The dust bin of a robot vacuum slides forward into its bay and must lock by itself; a thumb releases it. Design the sliding latch in the bin's rear. Heights are above the floor, depths run rearward from the latch's front plane.

- Chamber: 34.6 wide, front wall at depth -0.2. At each side a guide stands behind the latch's foot, 2.8 in from the side wall, from depth 1.9 and up to height 37.8. Stops in the bin meet the latch at height 61 going up and 24.5 going down.
- Slot in the bin's top (height 69.2): 24.2 wide, depth up to 6.2.
- Bay roof: underside at 69.5, with a pocket 24.8 wide whose rear wall is at depth 6.5.
- Spring: 5.6 across, at depth 6, standing on a seat at 23.3. It gives 3.2 N at 18.3 long and 4.6 N at 14.8.
- Thumb window: 36 wide, heights 40.3 to 64.8, outer wall about 14 deep.

A tug on the locked bin may reach 40 N. Pushing it home should take little more than the spring. 50,000 a year.

It has three jobs in line: a blade that locks, a ledge for the thumb and a seat for the spring. One ABS moulding does all three on a 1.8 mm plate, 34.2 mm wide, which slides in the chamber.

The blade rises to 72.3, so 2.8 mm of it stands in the roof's pocket. The plate's foot is at 28 and gives 3.5 mm of travel, which clears the roof by 0.7 mm. Its rear face is square and 23.6 mm wide, so a 40 N tug presses with only 0.6 MPa and doesn't cam it down. It is 6 mm deep, which leaves 0.5 mm to the pocket's wall.

Its front slopes at 30 degrees. The roof presses the blade 2.8 mm down, where the spring gives 4.3 N, and also pushes it back against the slot's rear edge, where it rubs. With friction of 0.3 at both places, the latch resists the bin with F = (4.3 + 0.3 F) × tan 47°, which is about 6.8 N. That is 2.5 N more than the spring, and still a light push.

The U-shaped ledge reaches 10.4 mm back, inside the window. Its underside at 41.6 sits on the spring between two small ribs. The blade is hollowed from the front, so that less of it is thick. The wedge between the hollow and the ramp still measures about 3.3 mm against the plate's 1.8 mm, so it may sink a little there, which doesn't harm the lock. The whole latch draws in one direction.

The part in CadQuery (millimetres):

```python
"""Latch."""

from math import radians, tan
import cadquery as cq

THIN = 1.8
DRAFT = 0.6
BIN_TOP = 69.2
LATCH_HALF = 17.1
LATCH_U = (41.6, 61)
LATCH_FOOT = 28
BLADE_HALF = 11.8
BLADE_TOP = 72.3
BLADE_DEPTH = 6
BLADE_RAMP = 30


def rect(x0, x1, y0, y1, z, r=0, corners=None):
    """A workplane at depth z holding the rectangle, its chosen corners rounded."""
    sketch = cq.Sketch().rect(x1 - x0, y1 - y0)
    if r:
        sketch = sketch.vertices(corners).fillet(r).reset()
    return cq.Workplane("XY", origin=((x0 + x1) / 2, (y0 + y1) / 2, z)).placeSketch(sketch)


def make_latch():
    """z is the depth rearward from the latch's front plane, y the height above the floor. A thumb presses the ledge down; the bay's roof rides over the ramp."""
    low, high = LATCH_U
    plate = rect(-LATCH_HALF, LATCH_HALF, LATCH_FOOT, high, 0, 0.8).extrude(THIN)
    neck = rect(-BLADE_HALF, BLADE_HALF, high - 1, high + 3.5, 0).extrude(THIN)

    ledge = rect(-LATCH_HALF + 0.05, LATCH_HALF - 0.05, low, high - 0.05, THIN, 4, "<Y").extrude(10.4 - THIN, taper=DRAFT)
    inside = rect(2.7 - LATCH_HALF, LATCH_HALF - 2.7, low + 2.1, 91, THIN, 1.5).extrude(10.4 - THIN, taper=-DRAFT)
    latch = plate.union(neck).union(ledge.cut(inside))

    rib = rect(3.2, 4.6, low - 5, low + 1, THIN).extrude(8.5 - THIN, taper=DRAFT)  # keep the spring
    latch = latch.union(rib).union(rib.mirror("YZ"))

    crest = (BLADE_TOP - BIN_TOP) / tan(radians(BLADE_RAMP))
    profile = (
        cq.Workplane("YZ")
        .polyline([(high, 0), (BIN_TOP, 0), (BLADE_TOP, crest), (BLADE_TOP - 0.02, BLADE_DEPTH + 1), (high, BLADE_DEPTH + 1)])
        .close()
        .extrude(15, both=True)
    )
    blade = rect(-BLADE_HALF, BLADE_HALF, high + 3, BLADE_TOP + 1, 0).extrude(BLADE_DEPTH, taper=DRAFT).intersect(profile)
    latch = latch.union(blade)

    pocket = rect(0.8, BLADE_HALF - 1.6, high + 4.6, BIN_TOP - 1.1, 0).extrude(BLADE_DEPTH - THIN, taper=DRAFT)
    return latch.cut(pocket).cut(pocket.mirror("YZ"))


result = make_latch()
```
